In each thruster of an ROV, the wet rotor spins on a fixed pin that stands out of a plastic cup. Datum: the cup's end face, positive towards the propeller.

- Cup: acetal, 13 mm across at its end, with a 6.0 mm bore 10.5 mm deep and a 2 mm cross hole at -3.5 mm.
- Rotor: two plain plastic bushes, 6.04 mm bore once fitted. Their flanges' outer faces are 29.6 mm apart and need 0.4 mm of end play, starting 1.5 mm from the cup.
- Outer end: an M6 washer, 1.6 mm thick, and a 0.7 mm E-clip for a 5 mm groove.
- Behind the first flange the rotor's bore is 15 mm.
- Speed 3,500 rpm, both ways. Thrust 17 N, both ways. A jammed blade pushes sideways with up to 16 N, 18.5 mm from the cup.
- Lubricated by sea water only.
- Four per vehicle, 240 a year.

The pin is journal, thrust face and anchor at once, so I turn it in one piece from 316 bar, with journal, thrust face and groove in one chucking. The journal is polished, because the bushes have only water to run in.

The stem is 6.06 mm, a light press fit in the cup. Acetal creeps and would let go in time, so a reamed 1.98 mm hole takes a cross pin that holds it for good.

A collar 13 mm across and 1.5 mm thick seats on the cup's end and takes the thrust one way. Washer and E-clip take it the other way. Between collar and washer are 30 mm, which gives the 0.4 mm of end play.

The journal is 5.94 mm, for 0.1 mm of running play. A jammed blade bends it at the collar with 16 x 17 = 272 N mm, or 13 MPa, so the bushes set the diameter and not strength.

The part in build123d (millimetres):

```python
"""Rotor pin. z runs towards the propeller; the cup's end face, the brief's datum, lies at z = 41.5."""

from collections import namedtuple
from math import acos, tan
from build123d import *

EDGE_BREAK = 0.2  # on the grooves that a hand meets
X = Vector(1, 0, 0)
Turning = namedtuple("Turning", "outside inside grooves threads", defaults=((), (), ()))
Groove = namedtuple("Groove", "root start width rim", defaults=(0,))  # rim: the diameter at which its two edges are broken
Bore = namedtuple("Bore", "at along d depth tap tap_depth sink ream flat pitch", defaults=(0, 0, 0, False, False, 0))


def drilled(at, along, d, deep, **more):
    return Bore(Vector(at), along, d, deep, **more)


CUP_NOSE = 41.5
PIN_COLLAR = 43
PIN_L = 30
CROSS_PIN_Z, PIN_WASHER_T, PIN_GROOVE = 38, 1.6, 0.8
PIN_CLIP = PIN_COLLAR + PIN_L + PIN_WASHER_T
PIN = Turning([(6.06, 31.5, 0.5), (6.06, CUP_NOSE), (13, CUP_NOSE, 0.2), (13, PIN_COLLAR, 0.2), (5.94, PIN_COLLAR), (5.94, PIN_CLIP + 2.4, 0.4)],
              grooves=[Groove(5, PIN_CLIP, PIN_GROOVE)])  # its stem is pressed and cross-pinned in the cup; the collar takes the thrust; DIN 6799 groove
PIN_HOLES = [drilled((3.03, 0, CROSS_PIN_Z), -X, 1.98, 7.5, ream=True)]


def outline(corners, across=1):
    """A closed sketch through the corners, with their chamfers and rounds."""
    points = [Vector(c[0] * across, c[1]) for c in corners]
    ends = []
    for k, (point, corner) in enumerate(zip(points, corners)):
        size = corner[2] if len(corner) > 2 else 0
        back, ahead = (points[k - 1] - point).normalized(), (points[(k + 1) % len(points)] - point).normalized()
        run = size if size >= 0 else -size / tan(acos(back.dot(ahead)) / 2)
        ends.append((point + back * run, point + ahead * run, size, back))
    with BuildSketch() as sketch:
        with BuildLine():
            for k, (start, end, size, back) in enumerate(ends):
                if (start - ends[k - 1][1]).length > 1e-6:
                    Line(ends[k - 1][1], start)
                if size > 0:
                    Line(start, end)
                elif size < 0:
                    TangentArc(start, end, tangent=-back)
        make_face()
    return sketch.sketch


def half_section(turning):
    """Half of a turned piece's section, with its grooves and with inside threads at their major diameter."""
    low, high = turning.outside[0][1], turning.outside[-1][1]
    with BuildSketch(Plane.XZ) as sketch:
        add(outline([(0, low), *turning.outside, (0, high)], 0.5))
        if turning.inside:
            add(outline([(400, low), *turning.inside, (400, high)], 0.5), mode=Mode.INTERSECT)
        for groove in turning.grooves:
            with Locations((groove.root / 2, groove.start)):
                Rectangle(20, groove.width, align=Align.MIN, mode=Mode.SUBTRACT)
            if groove.rim:
                chamfer(corners_near(sketch, [(groove.rim / 2, groove.start + z) for z in (0, groove.width)]), EDGE_BREAK)
        for thread in turning.threads:
            if not thread.male:
                with Locations((0, (thread.start + thread.end) / 2)):
                    Rectangle(thread.d, abs(thread.end - thread.start), mode=Mode.SUBTRACT)
    return sketch.sketch


def drill_shape(bore):
    mouth = bore.tap or bore.d
    corners = [(0, -0.5), (bore.sink or mouth, -0.5)]
    if bore.sink:
        corners += [(bore.sink, 0), (mouth, (bore.sink - mouth) / 2)]
    if bore.tap:
        corners += [(bore.tap, bore.tap_depth), (bore.d, bore.tap_depth)]
    with BuildPart() as hole:
        with BuildSketch(Plane.XZ):
            add(outline([*corners, (bore.d, bore.depth), (0, bore.depth + (0 if bore.flat else 0.3 * bore.d))], 0.5))
        revolve(axis=Axis.Z)
    return hole.part


def holes(bores):
    """Drills, taps and countersinks the part that is being built."""
    add([Plane(bore.at, z_dir=bore.along) * drill_shape(bore) for bore in bores], mode=Mode.SUBTRACT)


def corners_near(sketch, points):
    return [min(sketch.vertices(), key=lambda v: (Vector(v) - Vector(p)).length) for p in points]


with BuildPart() as pin:
    revolve(half_section(PIN), Axis.Z)
    holes(PIN_HOLES)

result = pin.part
```
